Two folding blades are held in a rotor hub made of two halves. The lower half exists; you design the upper.

Datum: rotor axis, z up from the arm's top face. The lower half is a bar 19.8 x 6.8 mm with round ends. At x ±6.5 it has posts 3 mm in diameter that end at z 7.1, each with a 1.1 mm pilot hole. The blades' flat roots turn on these posts between z 5.4 and 7.0 and must stay free to swing 113 degrees each way, so nothing may widen the bar. The shaft, 1.3 mm in diameter, ends at z 7.1, and the rotor is pushed onto it until your part touches its end. The lower half's boss round the shaft, 4 mm in diameter, and its two ribs across the bar at x ±1.2 end at z 7.1 too, and carry the middle of your part.

At 8,800 rpm each blade pulls outward with about 9 N. Owners open the hub with a small screwdriver to change a blade. We need 800,000 a year.

The blades break more often than the hub, so this half comes off with two 1.4 mm tapping screws, one into each post. It is a 2 mm thick ABS bar with the same outline as the lower half, so the blades can fold past both.

The flat underside rests on the posts at z 7.1. That leaves the blade roots 0.1 mm above, however tight the screws are. The same face lands on the shaft's end and sets how far the rotor goes on.

The screw heads sit in 3 mm counterbores 1 mm deep, with 1 mm of plastic left under them. The screws thus tie the free ends of both posts together against the blades' pull.

The top is sunk by 0.3 mm inside a rim, with a ring left standing round each screw and round a small dimple in the middle. Two slots, 8.4 x 1 mm, run beside the centre. The sides are drafted 2 degrees.

The model, in FreeCAD:

```python
"""Hub upper."""

import math
import FreeCAD as App
import Part
from FreeCAD import Vector

CLEAR = 1.6
SINK = 3
HUB_W, HUB_Z = 6.8, (2, 3.8, 5.3, 7.1, 9.1)  # foot of the boss, lower bar, upper bar
HUB_RIM = 0.7
HUB_RECESS = 0.3
BLADE_AT = 6.5


def lean(height, draft):
    return height * math.tan(math.radians(draft))


def oblong(x0, x1, y0, y1, z, r, inset=0):
    """A rectangle with round corners at height z; the inset keeps the corners' centres."""
    x0, x1, y0, y1, r = x0 + inset, x1 - inset, y0 + inset, y1 - inset, r - inset
    k = r * (1 - math.sqrt(0.5))
    corners = [
        [(x1 - r, y0), (x1 - k, y0 + k), (x1, y0 + r)],
        [(x1, y1 - r), (x1 - k, y1 - k), (x1 - r, y1)],
        [(x0 + r, y1), (x0 + k, y1 - k), (x0, y1 - r)],
        [(x0, y0 + r), (x0 + k, y0 + k), (x0 + r, y0)],
    ]
    edges = []
    for corner, following in zip(corners, corners[1:] + corners[:1]):
        a, b, c = [Vector(x, y, z) for x, y in corner]
        edges.append(Part.Arc(a, b, c).toShape())
        edges.append(Part.LineSegment(c, Vector(*following[0], z)).toShape())
    return Part.Wire(edges)


def tapered(x0, x1, y0, y1, r, z0, z1, draft):
    """The oblong at height z0, leaning in on its way to z1."""
    sections = sorted([(z0, 0), (z1, lean(abs(z1 - z0), draft))])
    return Part.makeLoft([oblong(x0, x1, y0, y1, z, r, inset) for z, inset in sections], True, True)


def peg(x, y, z0, z1, d, draft=0.6):
    """A round boss or core pin: diameter d at z0, narrowing toward z1."""
    at, axis, h = Vector(x, y, z0), Vector(0, 0, z1 - z0), abs(z1 - z0)
    if draft:
        return Part.makeCone(d / 2, d / 2 - lean(h, draft), h, at, axis)
    return Part.makeCylinder(d / 2, h, at, axis)


def hub_bar(z0, z1):
    return tapered(-BLADE_AT - HUB_W / 2, BLADE_AT + HUB_W / 2, -HUB_W / 2, HUB_W / 2, HUB_W / 2 - 0.3, z0, z1, 2)


def hub_slots():
    z0, z1 = HUB_Z[3] - 1, HUB_Z[4] + 1
    return [Part.Face(oblong(-4.2, 4.2, y - 0.5, y + 0.5, z0, 0.45)).extrude(Vector(0, 0, z1 - z0)) for y in (-1.8, 1.8)]


split_z, top = HUB_Z[3:]

# a ring stands round each of its three holes
recess = tapered(-BLADE_AT, BLADE_AT, HUB_RIM - HUB_W / 2, HUB_W / 2 - HUB_RIM, 0.5, top + 0.1, top - HUB_RECESS, 3)
rings = []
# the turn keeps each cone's seam out of the visible wall
for x, d, turn in ((-BLADE_AT, SINK + 1.4, 180), (0, 2.9, 90), (BLADE_AT, SINK + 1.4, 0)):
    ring = peg(x, 0, top - 1, top + 1, d, 3)
    ring.rotate(Vector(x, 0, 0), Vector(0, 0, 1), turn)
    rings.append(ring)
recess = recess.cut(rings)

hub = hub_bar(split_z, top)
hub = hub.makeFillet(0.4, [e for e in hub.Edges if e.CenterOfMass.z > top - 0.01])

cuts = [recess, *hub_slots(), peg(0, 0, top, top - 0.4, 1.6, 3)]
for x in (-BLADE_AT, BLADE_AT):
    cuts += [peg(x, 0, top, top - 1, SINK), peg(x, 0, top, 0, CLEAR, 0)]
hub = hub.cut(cuts).removeSplitter()

result = hub
Part.show(result)
```
